Each foot of a toy robot needs at least 15 g of added weight near the toe, so that the front idlers stay on the floor. The same piece must keep the idlers' pin, 2 mm thick, from rising out of its open slots. From the pin's axis at the foot's middle, the 16 mm idlers are 4 mm wide and stand 13 mm to each side. Screw posts for 2.6 mm screws end 1.1 mm above the axis: one 4.5 mm ahead, and two 22 mm behind, 10 mm to each side. The toe's inside ends 11 mm ahead, the gearbox starts 31 mm behind, and the boot's lugs leave 20 mm to each side. For two feet a robot, plan on 200,000 a year.

There is little height but a useful area, so a dense flat plate is the natural answer. In steel 2.5 mm thick, 935 mm² gives 935 x 2.5 x 0.00785 = 18 g. The same plate in ABS would weigh about 2.5 g.

The outline is a T. Its tongue is 18 mm wide and passes between the idlers with 2 mm on each side. Behind them it widens to 37 mm, where most of the weight fits, and it stops 2 mm short of the gearbox.

The plate rests on the three posts, 0.1 mm above the pin, so the pin can't leave its slots, yet the screws don't clamp it. On the floor the idlers push the pin up against the plate, and the screws pass that load on to the posts. Screws on both sides of the pin keep the plate from tilting up. The holes are 3.2 mm, for easy fitting. One stroke of a compound die cuts outline and holes. Tumbling takes off the burrs, and zinc plating keeps rust away.

The model, in build123d:

```python
"""Ballast. It weighs the toe down, and keeps the idlers' pin in its slots.
The toe points to -y, the pin's axis lies at y = -46, z = -1.1, and the underside, at z = 0, rests on the posts."""

import math
from build123d import *

BALLAST, BALLAST_T, BALLAST_HOLE = ((9, -56, 4), (9, -31, 2), (18.5, -31, 2), (18.5, -17, 2)), 2.5, 3.2
BALLAST_SCREWS = ((-10, -24), (10, -24), (0, -50.5))  # on both sides of the idlers' pin


def flipped(corners):
    return tuple((-c[0], *c[1:]) for c in reversed(corners))


def both(corners):
    """A whole outline from its right half."""
    return (*corners, *(c for c in flipped(corners) if c[0]))


def outline(corners, grow=0):
    """A closed outline through corners (u, v, radius), grown outward."""
    spots = [Vector(*c[:2]) for c in corners]
    way = math.copysign(1, sum(a.cross(b).Z for a, b in zip(spots, spots[1:] + spots[:1])))
    ends = []
    for k, corner in enumerate(corners):
        a, b = (spots[k] - spots[k - 1]).normalized(), (spots[(k + 1) % len(spots)] - spots[k]).normalized()
        turn = math.atan2(a.cross(b).Z, a.dot(b))
        tip = spots[k] + Vector(a.Y + b.Y, -a.X - b.X) * (way * grow / (1 + a.dot(b)))
        if len(corner) > 2 and corner[2]:
            radius = max(corner[2] + math.copysign(1, turn * way) * grow, 0.1)
            leg = radius * math.tan(abs(turn) / 2)
            ends.append((tip - a * leg, tip + (b - a).normalized() * radius * (1 / math.cos(turn / 2) - 1), tip + b * leg))
        else:
            ends.append((tip,))
    edges = []
    for here, there in zip(ends, ends[1:] + ends[:1]):
        if len(here) > 1:
            edges.append(Edge.make_three_point_arc(*here))
        edges.append(Edge.make_line(here[-1], there[0]))
    return Wire(edges)


with BuildPart() as plate:
    with BuildSketch():
        add(Face(outline(both(BALLAST))))
        with Locations(*BALLAST_SCREWS):
            Circle(BALLAST_HOLE / 2, mode=Mode.SUBTRACT)
    extrude(amount=BALLAST_T)

result = plate.part
```
